- Sets the side position of a roller bearing on a robot's crank pin.
- The pin is 34.98 mm in diameter. Between its shoulder and the fork's faced cheek there are 45.15 mm, of which the bearing takes 36. A little end play is wanted, no clamping.
- The bearing's inner ring is 48.5 mm outside; the spacer must not touch the outer ring.
- The cheek's machined face is 43 mm across.
- The eye round the bearing has a recess beside it, 56 mm wide and 3.5 mm deep, and then a lip with a 45 mm bore.
- The spacer is put in before the bearing, and must stay in the eye, roughly centred, until the pin arrives.
- Side loads are small. One per robot, 800 a year.

The gap leaves 9.15 mm, so the spacer is 9 mm long and the joint keeps 0.15 mm of end play. It is turned from C45 hollow bar and blackened.

- A flange of 48 x 3 mm faces the bearing. It is smaller than the inner ring, so it can't rub on the outer one, and larger than the 45 mm lip, so it can't fall out. In the 3.5 mm recess it has 0.5 mm to spare.
- The rest is 44 mm across, which covers the cheek's 43 mm face. With 0.5 mm of air all round in the lip, it hangs nearly centred, and the pin finds its way in.
- The bore is 35.1 mm, an easy fit on the pin. The end toward the cheek has a 0.5 mm chamfer.

The model, in FreeCAD:

```python
"""Crank spacer."""

import FreeCAD as App
import Part
from FreeCAD import Vector

CRANK_SPACER = (35.1, 44, 9)
SPACER_FLANGE = (48, 3)

(bore, outside, length), (flange, thickness) = CRANK_SPACER, SPACER_FLANGE

body = Part.makeCylinder(outside / 2, length - thickness, Vector(0, 0, thickness))
top_edge = [e for e in body.Edges if abs(e.BoundBox.ZMin - length) < 1e-4]
body = body.makeChamfer(0.5, top_edge)

spacer = Part.makeCylinder(flange / 2, thickness).fuse(body)
spacer = spacer.cut(Part.makeCylinder(bore / 2, length + 2, Vector(0, 0, -1)))

result = spacer.removeSplitter()
Part.show(result)
```
